- An actuator lifts a tow hitch's pin through a flat arm. This part keeps the arm level as it slides up a fixed rod.
- Datum: rod axis; z up from the arm's underside, arm down.
- Rod: 25 mm, ground.
- Running surfaces: two plain bushes, 25 × 28 × 20, pressed in.
- Arm: 12 mm S235 plate, to which this part is fixed for good.
- The actuator pushes up 41 ahead of the axis; the pin's load hangs 41 behind it. Force 1,000 N, 1,500 N peak if the pin sticks.
- Travel 65. With the arm down, a jaw lies at z −16 and a cover at z 133.
- Beside it, the actuator's body comes within 21 of the axis, the pin's collar within 22.
- Dust and cleaning water near the floor. 100 a year.

The danger is jamming. Push and load, 82 mm apart, tilt the arm, and the bushes must hold it straight. With the bushes at the ends of a 60 mm sleeve their middles are 40 mm apart, so each takes 82 / 40 = 2.05 times the force. The arm can't jam as long as friction stays under 40 / 82 = 0.49. At 40 mm length the limit would be 0.24, too near a worn, dirty bush.

At 1,500 N each bush carries 3.1 kN, or 6.2 MPa on its 25 × 20 mm.

The sleeve is precision steel tube, faced to length, with its bore left 1 mm small at first. S235 welds readily to the arm. The outside is 36 mm: that leaves a 4 mm wall, and 3 mm to the actuator's body. Welding can pull such a wall in by more than the 0.02 mm that the bushes' seats allow, so the bore is finished to 28 H7 only afterwards, square to the arm.

All four edges have 0.5 mm chamfers, so the bushes start straight. It is welded to the arm and zinc plated together with it, then bored, so that no zinc narrows the seats. The two inner chamfers are cut after the boring, which would take them away. The 20 mm of bare bore between the seats gets zinc paint against rust; the bushes go in last, one from each end.

The model, in CadQuery:

```python
"""Guide sleeve. z is up from its lower end, which lies 8 mm below the arm's underside."""

import cadquery as cq

SLEEVE = (36, 28, 60)

outside, inside, length = SLEEVE[0] / 2, SLEEVE[1] / 2, SLEEVE[2]
sleeve = (
    cq.Workplane("XY")
    .circle(outside)
    .circle(inside)
    .extrude(length)
    .edges("%CIRCLE")
    .chamfer(0.5)
)

result = sleeve
```
